Needed: 3 million covers a year, each closing a clear culture flask for good. The flask lies flat, cover up, in stacks, and is lifted by a pinch of up to 50 N across its broad faces.

What it meets, in mm, inward from the edge of the flask's rim unless stated:
- The rim: polystyrene, 49 wide for 45.5 from the rear, then narrowing to 25 at 75, corners 1.5 in radius. It has a groove 1 wide and 0.25 deep, centred 1 in. The flask's inner wall starts 1.9 in.
- The next flask's feet: 0.7 high, from 1.2 to 2.1 in. There are none in the middle 22 of the rear, nor between 51 and 63.5 from the rear. They must not slide off.

The joint must hold liquid, and nothing but the flask's own plastic may touch the culture. The cover must find its place on the rim by itself.

Only the flask's own plastic may touch the culture, which rules out glue: the cover is polystyrene, injection moulded and welded ultrasonically. A 60° ridge, 0.8 mm wide and 0.6 mm high, follows the groove. It melts by 0.35 mm, giving 0.108 mm² of melt for 0.081 mm² of free groove, so the groove fills and the rest closes the lands.

Three ribs, at the rear and on the shoulders, reach 1.2 mm into the flask with 0.1 mm of play and centre the cover, but alone they don't keep it square. With only these, each 10 mm long, it can turn 1.1° about a point 52 mm from the rear; its rear corners then swing 1 mm sideways, and the ridge finds the groove only within 0.4 mm. So one more rib stands on the inside of each long side, 10 to 20 mm from the rear and with the same play, and holds the rear within 0.2 mm sideways. The first three ribs also stand 0.3 mm out of the top, where the next flask has no feet.

The panel is 1.5 mm thick for the pinch. Round its edge runs a rim 0.5 mm high and 0.8 mm wide, which leaves the feet 0.4 mm of play; its inner side slopes 30° to guide them in.

The gate sits in a 0.2 mm dimple outside, with a pad beneath to keep the wall even. The ejector marks are sunk 0.1 mm into the inside.

The part in FreeCAD (millimetres):

```python
"""Cover."""

import math
import FreeCAD as App
import Part
from FreeCAD import Vector

WIDTH = 49
LENGTH = 75
SHOULDER_Y, FRONT_WIDTH, CORNER_R = 45.5, 25, 1.5
WALL = 1.2
INSIDE_R = 0.6
PANEL = 1.5  # bears a hand's pinch
FLANGE_OUT = 0.7
STACK_H, STACK_W, STACK_LEAD, RIB_DRAFT = 0.5, 0.8, 30, 5
RIB_L, RIB_W, RIB_IN, RIB_OUT, RIB_PLAY = 10, 0.8, 1.2, 0.3, 0.1
SIDE_RIB_Y = 15  # near the rear, far from the shoulders' ribs, to keep the cover square
GATE_Y, DIMPLE_D, DIMPLE_DEPTH, PIP_D = 67, 4.4, 0.2, 1.2
EJECTOR_D, EJECTOR_DEPTH, EJECTORS = 3.2, 0.1, [(20.5, 4), (20.5, 44.5), (9.5, 71)]
SEAM_IN = 1
DIRECTOR_W, DIRECTOR_H, DIRECTOR_ANGLE = 0.8, 0.6, 60  # energy director: its melt fills the groove, and a quarter of it is left to close both lands


def outward(start, end):
    """The unit normal on the right of the line from start to end."""
    along = (end - start).normalize()
    return Vector(along.y, -along.x, 0)


def rounded(points, inset, z, radius):
    """A convex, counterclockwise polygon at height z, set in and with round corners."""
    corners = []
    for i, point in enumerate(points):
        before = outward(points[i - 1], point)
        after = outward(point, points[(i + 1) % len(points)])
        middle = before + after
        centre = point - middle * ((inset + radius) / (1 + before.dot(after))) + Vector(0, 0, z)
        middle.normalize()
        corners.append((centre + before * radius, centre + middle * radius, centre + after * radius))
    edges = []
    for corner, following in zip(corners, corners[1:] + corners[:1]):
        edges.append(Part.Arc(*corner).toShape())
        edges.append(Part.LineSegment(corner[2], following[0]).toShape())
    return Part.Wire(edges)


def outline(inset, z, radius=CORNER_R):
    """The six-sided plan of the cover at height z, set in from its edge."""
    side = [(WIDTH / 2, 0), (WIDTH / 2, SHOULDER_Y), (FRONT_WIDTH / 2, LENGTH)]
    points = [Vector(x, y, 0) for x, y in side] + [Vector(-x, y, 0) for x, y in reversed(side)]
    return rounded(points, inset, z, radius)


def bead(inset, width, z, height, taper):
    """A rib that runs all round the plan and narrows as it leaves z."""
    slope = abs(height) * math.tan(math.radians(taper))
    outer = Part.makeLoft([outline(inset, z), outline(inset + slope, z + height, CORNER_R - slope)], True, True)
    inner = Part.makeLoft([outline(inset + width, z, INSIDE_R), outline(inset + width - slope, z + height, INSIDE_R + slope)], True, True)
    return outer.cut(inner)


cover = Part.Face(outline(0, 0)).extrude(Vector(0, 0, PANEL))

# The next flask's feet nest inside this rim. The welding horn bears on the same land as they do, over the energy director and the wall
draft = STACK_H * math.tan(math.radians(RIB_DRAFT))
lead = STACK_H * math.tan(math.radians(STACK_LEAD))
rim = Part.makeLoft([outline(0, PANEL), outline(draft, PANEL + STACK_H, CORNER_R - draft)], True, True)
nest = Part.makeLoft([outline(STACK_W, PANEL, 2 * INSIDE_R - lead), outline(STACK_W - lead, PANEL + STACK_H, 2 * INSIDE_R)], True, True)
cover = cover.fuse(rim.cut(nest))

# Energy director: its tip melts on the floor of the groove in the flask's rim and flows into the groove; drawn as moulded
cover = cover.fuse(bead(SEAM_IN - DIRECTOR_W / 2, DIRECTOR_W, 0, -DIRECTOR_H, DIRECTOR_ANGLE / 2))

# Three short ribs stand out of both faces; inside, they centre the cover on the rear wall and the shoulders
lines = [e for e in outline(FLANGE_OUT + WALL + RIB_PLAY + RIB_W / 2, 0).Edges if isinstance(e.Curve, Part.Line)]
rear, _, _, *shoulders, _ = sorted(lines, key=lambda e: e.CenterOfMass.y)
slope = RIB_IN * math.tan(math.radians(RIB_DRAFT))
for line in (rear, *shoulders):
    along = (line.Vertexes[1].Point - line.Vertexes[0].Point).normalize()
    across = Vector(-along.y, along.x, 0)
    points = [
        line.CenterOfMass + along * (i * RIB_L / 2) + across * (j * RIB_W / 2)
        for i, j in ((-1, -1), (1, -1), (1, 1), (-1, 1))
    ]
    root = rounded(points, 0, 0, RIB_W / 4)
    tip = rounded(points, slope, -RIB_IN, RIB_W / 4 - slope)
    cover = cover.fuse(Part.makeLoft([root, tip], True, True))
    cover = cover.fuse(Part.Face(root).extrude(Vector(0, 0, PANEL + RIB_OUT)))

# One more rib inside each long side keeps the cover from turning
rib_x = WIDTH / 2 - FLANGE_OUT - WALL - RIB_PLAY - RIB_W / 2
for side in (-1, 1):
    points = [
        Vector(side * rib_x + i * RIB_W / 2, SIDE_RIB_Y + j * RIB_L / 2, 0)
        for i, j in ((-1, -1), (1, -1), (1, 1), (-1, 1))
    ]
    root = rounded(points, 0, 0, RIB_W / 4)
    tip = rounded(points, slope, -RIB_IN, RIB_W / 4 - slope)
    cover = cover.fuse(Part.makeLoft([root, tip], True, True))

# The gate lies in a dimple outside, over a low pad that keeps the wall even; the ejectors mark the inside
cover = cover.fuse(Part.makeCylinder(DIMPLE_D / 2, 2 * DIMPLE_DEPTH, Vector(0, GATE_Y, -DIMPLE_DEPTH)))
floor = Vector(0, GATE_Y, PANEL - DIMPLE_DEPTH)
dimple = Part.makeCylinder(DIMPLE_D / 2, DIMPLE_DEPTH, floor)
cover = cover.cut(dimple.cut(Part.makeCylinder(PIP_D / 2, DIMPLE_DEPTH, floor)))
for x, y in EJECTORS:
    for side in (-1, 1):
        cover = cover.cut(Part.makeCylinder(EJECTOR_D / 2, 2 * EJECTOR_DEPTH, Vector(side * x, y, -EJECTOR_DEPTH)))

result = cover.removeSplitter()
Part.show(result)
```
